The top board of a toy controller hangs in a shell 52.2 mm square inside, with its underside 5 mm below a lens; a 1.2 mm pad and a 2.4 mm display must fit between them. From the case's middle, front at -y, 1.6 mm screws hold it at x ±10, y -20.3 and x 0, y 22.3, and corner columns come in to 22.2 mm from both centre lines. It carries, on 0.5 mm square pins at 2 mm pitch, three four-way sockets at x 21.45, y -12.4, 0, 12.4 and a 2 x 6 header, long side along y, at x 9, y -1, and side-push switches at x ±16.3, y -24.6 with pegs 4.25 mm apart. Before each switch a groove 11.4 mm wide, centred on it and open from below, deepens the room in the front wall to y -26.7. The sockets end in closed windows at the right, so the board goes in 1.7 mm to the left and slides home; 20,000 a year.

Height settles the thickness. With 1.0 mm of glass-epoxy, pad and display end 0.4 mm under the lens; with 1.6 mm the glass would run 0.2 mm into it.

The slide settles the outline. The board is 51.8 mm deep but only 50.1 mm wide, its left edge 1.7 mm short, so that it has room to start from. Each corner is cut for the column in both positions, which takes 1.7 mm more from the left corners. Two tabs 5.8 mm wide run out to y -26.4 over the switches.

The three screws hold the board and also place it, so their holes are only 1.7 mm. Port pins get 0.75 mm holes, the header 0.8 mm and the switch pegs 0.9 mm. The board is etched, drilled and routed, and the router cuts this outline at no extra tooling cost.

The part in CadQuery (millimetres):

```python
"""Main board."""

import cadquery as cq

GRID = 8
WIDTH = 7 * GRID
HALF = WIDTH / 2
WALL = 1.8
SCREW_AT = 24.5
TOP_COLUMN_R = 2.2
BOARD_SCREWS = ((-10, -20.3), (10, -20.3), (0, 22.3))  # hold and locate the main board in the upper shell
BOARD_SCREW_HOLE = 1.7
PH_PITCH = 2
PH_MOUTH = 6.25
PH_HOLE = 0.75
MOUTH_AT = 27.7
PORT_ROW = MOUTH_AT - PH_MOUTH
SIDE_PITCH = 12.4
SIDE_PORTS_Y = (-SIDE_PITCH, 0, SIDE_PITCH)
BUTTON_X = 16.3
SIDE_SWITCH_Y = -24.6
SIDE_SWITCH_PEG_X = 2.125
SWITCH_TAB_W, SWITCH_TAB_TO = 5.8, 26.4  # tab of the main board over each switch
WINDOW_Y = -1
BOARD_HALF = 25.9
BOARD_PLAY = 0.1
MAIN_SLIDE = 1.7  # the main board slides this far to put its sockets into their windows
MAIN_T = 1
STACK_PITCH, STACK_ROWS, STACK_HOLE = 2, 6, 0.8
UPPER_STACK = (9, WINDOW_Y)


def columns(radius):
    """Four corner columns, round about their screws and running into the walls."""
    side = HALF - WALL * 0.6 - SCREW_AT + radius
    return (
        cq.Workplane("XY", origin=(SCREW_AT - radius, SCREW_AT - radius, 0))
        .rect(side, side, centered=False)
        .extrude(MAIN_T)
        .edges("|Z and <X and <Y")
        .fillet(radius)
        .mirror("YZ", (0, 0, 0), union=True)
        .mirror("XZ", (0, 0, 0), union=True)
    )


PORT_HOLES = [(PORT_ROW, y + (i - 1.5) * PH_PITCH) for y in SIDE_PORTS_Y for i in range(4)]
SIDE_SWITCH_PEGS = [
    (x + peg, SIDE_SWITCH_Y)
    for x in (-BUTTON_X, BUTTON_X)
    for peg in (-SIDE_SWITCH_PEG_X, SIDE_SWITCH_PEG_X)
]


def main_board_blank():
    corners = columns(TOP_COLUMN_R + 2 * BOARD_PLAY)
    tabs = (
        cq.Workplane("XY")
        .pushPoints([(-BUTTON_X, -SWITCH_TAB_TO / 2), (BUTTON_X, -SWITCH_TAB_TO / 2)])
        .rect(SWITCH_TAB_W, SWITCH_TAB_TO)
        .extrude(MAIN_T)
        .edges("|Z")
        .fillet(0.1)
    )
    return (
        cq.Workplane("XY")
        .moveTo(MAIN_SLIDE / 2, 0)
        .rect(2 * BOARD_HALF - MAIN_SLIDE, 2 * BOARD_HALF)
        .extrude(MAIN_T)
        .union(tabs)
        .cut(corners)
        .cut(corners.translate((MAIN_SLIDE, 0, 0)))
    )


board = (
    main_board_blank()
    .pushPoints(PORT_HOLES)
    .circle(PH_HOLE / 2)
    .cutBlind(MAIN_T)
    .pushPoints(SIDE_SWITCH_PEGS)
    .circle(0.9 / 2)
    .cutBlind(MAIN_T)
    .pushPoints(BOARD_SCREWS)
    .circle(BOARD_SCREW_HOLE / 2)
    .cutBlind(MAIN_T)
)

stack_holes = (
    cq.Workplane("XY", origin=(*UPPER_STACK, 0))
    .rarray(STACK_PITCH, STACK_PITCH, 2, STACK_ROWS)
    .circle(STACK_HOLE / 2)
    .extrude(MAIN_T)
)

result = board.cut(stack_holes)
```
